A 90 g height radar hangs under a 16 mm aluminium tube on a farm drone and must keep looking straight down through vibration and landings. Two saddles, 72 mm apart, hold it. Taking the tube's underside as datum, a 2.5 mm plate lies directly below, with the radar under it. At each saddle, two M3 × 16 screws stand 14 mm either side of the tube's axis; they come from above, pass the plate and enter threads 8 mm deep in the radar's case. Rain and fertiliser reach the joint, and 800 saddles are used a year.

The weight is trivial; grip on a smooth round tube is the real task. The saddle is a U that drops over the tube, with a 2.5 mm wall round it and a screw ear on each side. Its underside stops 0.5 mm above the plate. That gap lets the screws squeeze the tube between saddle and plate, which stops the radar from turning.

Glass-filled nylon is stiff enough for this and doesn't corrode. The U's mouth widens slightly and the two end faces have 1 degree of draft, so a two-part mould opens without slides. If they stood upright, the U's flanks above the ears (5 mm high), the ears' round ends (2.5 mm) and the screw holes (7 mm) would drag in the mould. So the flanks and ear ends have 1 degree too, and the holes 0.5 degree, with 3.4 mm at their narrow end, under the screw heads. The saddle is 12 mm wide. Bosses bring the screw heads to 7.5 mm above the plate. Of a 16 mm screw, 16 - 7.5 - 2.5 = 6 mm then enters the radar, short of the bottom of its threads.

CAD program (build123d, mm):

```python
"""Radar saddle."""

import math
from build123d import *

def sin(a): return math.sin(math.radians(a))


def cos(a): return math.cos(math.radians(a))


BAR_D = 16
SADDLE_SCREW = 14
SADDLE_W = 12
SADDLE_H = 7.5
WALL = 2.5
LOW = (Align.CENTER, Align.CENTER, Align.MIN)
CLEAR = {3: 3.4, 4: 4.5, 5: 5.5, 6: 6.6, 8: 9}


def band(circles, plane=Plane.XY):
    """The outline of a band laid anticlockwise round circles (x, y, radius); a negative radius is a hollow."""
    runs = []
    for (x0, y0, r0), (x1, y1, r1) in zip(circles, circles[1:] + circles[:1]):
        out = math.degrees(math.atan2(y1 - y0, x1 - x0) - math.acos((r0 - r1) / math.hypot(x1 - x0, y1 - y0)))
        runs.append((Vector(x0 + r0 * cos(out), y0 + r0 * sin(out)), Vector(x1 + r1 * cos(out), y1 + r1 * sin(out))))
    with BuildSketch() as outline:
        with BuildLine():
            for (a, b), (c, _) in zip(runs, runs[1:] + runs[:1]):
                Line(a, b)
                if (c - b).length > 1e-6:
                    TangentArc(b, c, tangent=b - a)
        make_face()
    face = outline.face()
    return plane * (face if face.normal_at().Z > 0 else -face)


def saddle_room():
    with BuildPart() as room:
        extrude(band([(0, BAR_D / 2, BAR_D / 2), (-BAR_D / 2 - 0.3, -1, 0), (BAR_D / 2 + 0.3, -1, 0)], Plane.YZ), SADDLE_W, both=True)
    return room.part


r = BAR_D / 2
with BuildPart() as saddle:
    foot = r + WALL + 0.15  # gives the flanks 1 degree of draft
    extrude(band([(0, r, r + WALL), (-foot, 0, 0), (foot, 0, 0)], Plane.YZ), SADDLE_W / 2, both=True)
    Box(SADDLE_W, 2 * SADDLE_SCREW, 3, align=LOW)
    with GridLocations(0, 2 * SADDLE_SCREW, 1, 2):
        Cone(SADDLE_W / 2 + 0.1, SADDLE_W / 2 + 0.04, 3, align=LOW)  # the ears' round ends
        Cone(4.2, 4, SADDLE_H, align=LOW)
    with BuildSketch():
        RectangleRounded(SADDLE_W, 60, 1)
    extrude(amount=30, taper=1, mode=Mode.INTERSECT)
    split(bisect_by=Plane.XY.offset(0.5))  # the screws draw it onto the bar
    add(saddle_room(), mode=Mode.SUBTRACT)
    with GridLocations(0, 2 * SADDLE_SCREW, 1, 2):
        Cone(CLEAR[3] / 2 + 0.07, CLEAR[3] / 2, SADDLE_H, align=LOW, mode=Mode.SUBTRACT)  # narrowest under the screw's head

result = saddle.part
```
